- Base plate of an indoor wheeled robot; 1,500 a year. Datum: the robot's vertical axis, x right, y forward.
- Two suspension blocks on top: M6 at (±173, 103 and 129), 6 mm dowels at (±160, 103 and 129). Rubber stops land at (±136, 43).
- Rear castor bridge: M6 at (±177, -105 and -131), dowels at (±177, -118).
- Two pillars with 10 mm spigots at (±136, -76).
- Battery tray, M4 at (±30, ±45); inlet bracket, M3 at (±18, -199).
- Plastic skirt below, M4 at (±195, 103), (±164, -152), (0, 101), (0, -180); its inside radius is 234.
- Castors sweep 60 mm radius at (±65, 156) and (±84, -147).
- Wheels, 170 x 46 at (±180, 0), leave downward with axle clamps and leads that reach in to x = ±95, 45 wide. A hand reaches plugs at (±100, 80).
- Load: 500 N midway between castors 303 apart. Mopped floors.

Almost every edge here is an opening for something that moves or has to come out, so I cut the plate by laser from 4.76 mm S235; the profile then needs no tool. Holes are cut with it, then reamed or tapped where needed, and powder coat keeps mop water off. The reamed holes and the threads are plugged while it is coated: 0.07 mm of powder on the wall would close a 6.1 hole to 5.96, too small for its dowel.

The wheel notches start at x = 154 and are 180 long, which leaves 3 mm beside each tyre and 5 at each end. Narrower notches run in to x = 82 for axles and leads. The weakest place is between wheel notch and hand opening, where a strip 34 wide is left on each side: 250 N x 88 mm = 22 N m on 68 x 4.76² / 6 = 257 mm³ is 86 MPa, even with no help from the decks above.

The castor wells are 124 across. They reach the plate's 231 mm radius, so I open them to the rim instead of leaving a sliver. The suspension dowels get reamed 6.1 holes, since they set the wheels' direction. The bridge gets a hole and a slot.

The part in CadQuery (millimetres):

```python
"""Chassis plate."""

import math
import cadquery as cq

PLATE = 4.76
CLEAR = {3: 3.4, 4: 4.5, 5: 5.5, 6: 6.6, 8: 9}  # clearance holes, ISO 273
SPIGOT = {6: 10, 8: 12}
SPIGOT_PLAY = 0.2
DOWEL_FREE = 6.1
DOWEL_LOOSE = 6.2
CHASSIS_R = 231
LOCATING_SLOT = 2
LONG_PILLARS = [(-136, -76), (136, -76)]
SKIRT_SCREWS = [(s * x, y) for s in (-1, 1) for x, y in ((195, 103), (164, -152))] + [(0, -180), (0, 101)]
FRONT_CASTOR, REAR_CASTOR, CASTOR_WELL_D, CUSP_Y = (65, 156), (84, -147), 124, 130
REAR_BRIDGE_Y = (-96, -140)
BRIDGE_SCREW_X = 177
BRIDGE_SCREWS = [(x, y) for x in (-BRIDGE_SCREW_X, BRIDGE_SCREW_X) for y in (-131, -105)]
BRIDGE_DOWELS = [(x, sum(REAR_BRIDGE_Y) / 2) for x in (-BRIDGE_SCREW_X, BRIDGE_SCREW_X)]
WHEEL_NOTCH, AXLE_NOTCH, HAND_NOTCH = (154, 180), (82, 52), (40, 68)  # in the chassis plate: inner edge and length of the first two, width and rear edge of the last
CARRIER_X = 136
PIVOT_Y = 116
BAR_W = 31.75
BUSH_WALL = 1
END_FLOAT = 0.25
PIN_OUT = BAR_W + 2 * BUSH_WALL + END_FLOAT
BLOCK_W = 28
BLOCK_X = CARRIER_X + (PIN_OUT + BLOCK_W) / 2
BLOCK_SCREWS = [(6, -13), (6, 13)]
BLOCK_DOWELS = [(-7, -13), (-7, 13)]
MOTOR_SOCKET = (100, 80)
GUARD_SCREWS = [(x, y) for x in (-30, 30) for y in (-45, 45)]
SERVICE_SCREW_Y = -199
SERVICE_SCREWS = [(-18, SERVICE_SCREW_Y), (18, SERVICE_SCREW_Y)]


def on_blocks(places):
    """Places on a pivot block as places on the robot, left block first."""
    return [(side * (BLOCK_X + x), PIVOT_Y + y) for side in (-1, 1) for x, y in places]


REAR_CASTORS, FRONT_CASTORS, MOTOR_SOCKETS = ([(-x, y), (x, y)] for x, y in (REAR_CASTOR, FRONT_CASTOR, MOTOR_SOCKET))
CASTORS = REAR_CASTORS + FRONT_CASTORS


def both_ways(*points):
    """Corners on the +x side, followed by their mirror images."""
    return [*points, *[(-p[0], *p[1:]) for p in reversed(points)]]


PILLAR_SEAT = SPIGOT[6] + SPIGOT_PLAY

(x, y), reach, outside = FRONT_CASTOR, CASTOR_WELL_D / 2, CHASSIS_R + 10
(wheel_x, wheel_l), (axle_x, axle_l), (hand_w, hand_y) = WHEEL_NOTCH, AXLE_NOTCH, HAND_NOTCH

plate = (
    cq.Workplane("XY")
    .circle(CHASSIS_R)
    .extrude(PLATE)
    .pushPoints(CASTORS)
    .circle(CASTOR_WELL_D / 2)
    .cutBlind(PLATE)
    # the wells open to the rim
    .pushPoints([cq.Location(cq.Vector(1.25 * u, 1.25 * v, 0), cq.Vector(0, 0, 1), math.degrees(math.atan2(v, u))) for u, v in REAR_CASTORS])
    .rect(reach, 0.7 * CASTOR_WELL_D)
    .cutBlind(PLATE)
    .polyline(both_ways((x, CUSP_Y), (x + reach, y), (x + reach, outside)))
    .close()
    .cutBlind(PLATE)
    # a hand reaches each motor's plug
    .pushPoints([(u, (hand_y + y) / 2) for u, _ in MOTOR_SOCKETS])
    .rect(hand_w, y - hand_y)
    .cutBlind(PLATE)
)

for inner, length in ((wheel_x, wheel_l), (axle_x, axle_l)):  # each hub motor comes out downward, 5 clear of its tyre at each end
    plate = plate.rarray(inner + outside, 1, 2, 1).rect(outside - inner, length).cutBlind(PLATE)

plate = (
    plate.edges("|Z")
    .filter(lambda e: round(e.Center().y, 3) not in (y, REAR_CASTOR[1]))
    .fillet(4)
)

for places, d in (
    (on_blocks(BLOCK_SCREWS) + BRIDGE_SCREWS, CLEAR[6]),
    (LONG_PILLARS, PILLAR_SEAT),
    (on_blocks(BLOCK_DOWELS), DOWEL_FREE),
    (BRIDGE_DOWELS[:1], DOWEL_LOOSE),
    (GUARD_SCREWS, CLEAR[4]),
    (SERVICE_SCREWS, CLEAR[3]),
    (SKIRT_SCREWS, 4),
):
    plate = plate.pushPoints(places).circle(d / 2).cutBlind(PLATE)

# a slot takes up the scatter of the distance between the bridge dowels
plate = plate.pushPoints(BRIDGE_DOWELS[1:]).slot2D(LOCATING_SLOT + DOWEL_LOOSE, DOWEL_LOOSE).cutBlind(PLATE)

result = plate
```
